Each side brush of a robot vacuum has a small gearbox on the chassis floor. This part closes it from below and is the lower bearing of the brush's 8 mm acetal shaft. The datum is the brush's axis at the floor's upper face, x toward the motor. The floor and the cover under it are together 5 mm thick, with a 12 mm hole on the axis. The gearbox's rim ends 0.1 mm above the floor, and its rebate is 1.9 mm deep, so that the rebate's roof lies 2 mm up; its outline is drawn taut round radii of 17.2 mm at x 0 and 17.5, and 13.3 mm at x 35.5, with the arcs at x 17.5 struck from 0.1 mm either side of the x axis. A 2 mm steel pin stands at x 17.5 and carries a gear. Both gears begin 2.4 mm up. The shaft turns at 160 rpm, and a caught brush pulls it sideways with about 2 N, amid hair, grit and damp. The yearly requirement is 60,000.

Glass-filled nylon suits both jobs here: it is stiff as a thin plate, and acetal runs well in it at so light a load. The plate is 2 mm thick and follows the rebate with 0.1 mm of play all round. Clamped between gearbox and floor, it needs no screws.

From it a tube 11.8 mm across goes down through the 12 mm hole to the cover's underside. So the hole locates the brush's axis, and the shaft is guided over 7 mm, close to where the brush pulls. The bore is 8.2 mm and opens slightly downward for release from the mould.

Round shaft and pin, low rings stand 0.3 mm above the plate. The gears run on these, 0.1 mm above, and not on the whole plate. The pin's 1.99 mm hole goes right through, so the pin stands on the chassis floor and cannot drop out.

The model, in CadQuery:

```python
"""Side base."""

import math
import cadquery as cq

UNDER = 10
FLOOR = 15
THIN = 2
DRAFT = 1
PINION = (0.5, 12)
SIDE_WHEEL, SIDE_PINION, SIDE_GEAR = (0.5, 60), (0.5, 10), (0.5, 60)
PIN_HOLE = 1.99


def centres(a, b):
    return a[0] * (a[1] + b[1]) / 2


def polar(r, angle, x=0, y=0):
    return x + r * math.cos(math.radians(angle)), y + r * math.sin(math.radians(angle))


SIDE_CLUSTER_AT = centres(SIDE_PINION, SIDE_GEAR)
SIDE_MOTOR_AT = SIDE_CLUSTER_AT + centres(PINION, SIDE_WHEEL)


def hull(*circles):
    """The taut outline round circles (x, y, r), listed anticlockwise."""
    pairs = list(zip(circles, circles[1:] + circles[:1]))
    ways = [math.degrees(math.atan2(b[1] - a[1], b[0] - a[0]) - math.acos((a[2] - b[2]) / math.dist(a[:2], b[:2]))) for a, b in pairs]
    outline = cq.Workplane("XY")
    for k, (x, y, r) in enumerate(circles):
        start, sweep = ways[k - 1], (ways[k] - ways[k - 1]) % 360
        begin = polar(r, start, x, y)
        outline = outline.lineTo(*begin) if k else outline.moveTo(*begin)
        outline = outline.threePointArc(polar(r, start + sweep / 2, x, y), polar(r, start + sweep, x, y))
    return outline.close()


def post(x, y, d, z0, z1):
    """A round post, d across."""
    return cq.Workplane("XY", origin=(x, y, z0)).circle(d / 2).extrude(z1 - z0)


def turned(profile, x=0, y=0):
    """A profile of (r, z) revolved about z."""
    return cq.Workplane("XZ", origin=(x, y, 0)).polyline(profile).close().revolve(360, (0, 0), (0, 1))


def hole(x, y, d, z0, z1, lead=0.3):
    """A hole from its mouth at z0 to z1, with a lead-in."""
    return turned([(0, z0), (d / 2 + lead, z0), (d / 2, z0 + math.copysign(lead, z1 - z0)), (d / 2, z1), (0, z1)], x, y)


def side_plan(grow):
    return hull((0, 0, 16.3 + grow), (SIDE_CLUSTER_AT, -0.1, 16.3 + grow), (SIDE_MOTOR_AT, 0, 12.4 + grow), (SIDE_CLUSTER_AT, 0.1, 16.3 + grow))


bottom = UNDER - FLOOR
bottom_radius = 11.8 / 2 - (1 - bottom) * math.tan(math.radians(DRAFT))

result = (
    side_plan(0.8).extrude(THIN)
    .union(turned([(0, 1), (11.8 / 2, 1), (bottom_radius, bottom), (0, bottom)]))
    .union(post(0, 0, 11, 1, THIN + 0.3))
    .union(post(SIDE_CLUSTER_AT, 0, 4, 1, THIN + 0.3))
    .cut(turned([(0, THIN + 0.3), (4.4, THIN + 0.3), (4.12, THIN), (4.1, 0), (4.17, -6), (0, -6)]))
    .cut(hole(SIDE_CLUSTER_AT, 0, PIN_HOLE, THIN + 0.3, -1, 0.2))
)
```
